Plastic skirts close the lower body of an outdoor electric vehicle. Stays under the frame hold them, four at the sides and two at the nose. One design should serve all six places: 240 a year.

Datum: middle of the frame tube's underside, x outward, z up.

- Fastening to the tube: two M6 threads, 32 mm apart along it, at x = 0.
- The skirt's inner face is at x = 40.3 at the datum's height and leans outward 1.2° on the way down.
- At the nose the skirt is glued on with a 2 mm bead, 60 × 150 mm, centred at z = −107.
- At the sides, 100 mm high clips at the same height hook round both upright edges, 60 mm apart, and slide along the vehicle.
- At the sides a 3 mm undertray hangs below z = −217 by one M5 screw at x = 18.
- Someone may lean on the skirt with 200 N at z = −107.

One bent strip can reach from the tube to the skirt and back under to the tray. I laser-cut it from S235, 60 mm wide as the clips ask, and bend it twice into a C.

Thickness follows from the push. 200 N about 104 mm below the top flange gives 20.8 N m. Across the two 6.6 mm screw holes only 46.8 mm of width is left, so 6 mm steel sees 74 N/mm². At 3 mm it would be 296, beyond yield.

The web leans 1.2° with the skirt and stands 2 mm off it, so the bead has an even thickness. With 6 mm inside radii about 190 mm of the web stays flat, enough for the 150 mm bead or the 100 mm clips.

The foot turns inward with its underside at z = −217. Its 6.4 mm hole takes a pressed M5 nut, so the tray can be unscrewed from below.

The part in build123d (millimetres):

```python
"""Skirt stay."""

import math
from functools import cache
from build123d import *

WALL = 4
BELT_Z = 461
CREASE_Z = 668
BODY_X = 493
SKIRT_LEAN = 1.2
SIDE_LEAN = 4.8
BEAD_T = 2  # elastic adhesive between steel and panel
BEAM_H = 40
FRAME_Z = BELT_Z - WALL  # top of the ladder: the skirts' ledges lie on it
SILL_X = 454
STAY_W = 60
STAY_T = 6
STAY_SCREWS = 32
TRAY_Z = 200
UNDERTRAY_SCREW_X = 472
CLINCH_HOLE = 6.4  # for the M5 nuts in sheet
CLEAR = {3: 3.4, 4: 4.5, 5: 5.5, 6: 6.6, 8: 9, 10: 11, 12: 12.5}  # holes for screws
UP = (0, 0, 1)


def tan(degrees):
    return math.tan(math.radians(degrees))


def cos(degrees):
    return math.cos(math.radians(degrees))


def facing(at, way):
    """A place whose z axis points that way."""
    return Location(Plane(at, z_dir=way))


def bent_section(line, t, r):
    """The section of a bent sheet of thickness t round its middle line, with inside radius r."""
    points = [Vector(p) for p in line]
    ways = [(b - a).normalized() for a, b in zip(points, points[1:])]
    normals = [Vector(-way.Y, way.X) for way in [ways[0], *ways, ways[-1]]]
    shifts = [(a + b) * (t / 2 / (1 + a.dot(b))) for a, b in zip(normals, normals[1:])]
    with BuildSketch() as section:
        with BuildLine():
            Polyline(*[p - s for p, s in zip(points, shifts)], *[p + s for p, s in zip(points, shifts)][::-1], close=True)
        make_face()
        for point, shift, before, after in zip(points[1:], shifts[1:], ways, ways[1:]):
            inward = shift * math.copysign(1, before.cross(after).Z)
            fillet(section.vertices().sort_by_distance(point + inward)[0], r)
            fillet(section.vertices().sort_by_distance(point - inward)[0], r + t)
    return section.face()


def bent_strip(line, t, r, width, holes=()):
    """A strip bent in the XZ plane, with holes (place, way, diameter)."""
    section = Plane.XZ * bent_section(line, t, r)
    with BuildPart() as strip:
        extrude(section, amount=width / 2, both=True)
        for at, way, d in holes:
            with Locations(facing(at, way)):
                Hole(d / 2, t + 1)
    return strip.part


def body_x(z, inset=0):
    """Half the body's width at a height."""
    lean = SIDE_LEAN if z > CREASE_Z else SKIRT_LEAN
    return BODY_X - (z - CREASE_Z) * tan(lean) - inset / cos(lean)


STAY_TOP_Z = FRAME_Z - BEAM_H - STAY_T / 2
STAY_HOLES = [((0, y, STAY_TOP_Z), UP, CLEAR[6]) for y in (-STAY_SCREWS / 2, STAY_SCREWS / 2)]


@cache
def make_skirt_stay():
    """Hangs under a frame tube at x = 0, holds the skirt by a bond at the nose and by clips at the sides, and carries the undertray on its foot.
    z counts from the floor here: the tube's underside, which is the datum, lies at z = 417."""
    foot = TRAY_Z + STAY_T / 2
    web = [(body_x(z, WALL + BEAD_T + STAY_T / 2) - SILL_X, z) for z in (STAY_TOP_Z, foot)]
    return bent_strip([(-15, STAY_TOP_Z), *web, (8, foot)], STAY_T, STAY_T, STAY_W, [*STAY_HOLES, ((UNDERTRAY_SCREW_X - SILL_X, 0, foot), UP, CLINCH_HOLE)])


result = make_skirt_stay()
```
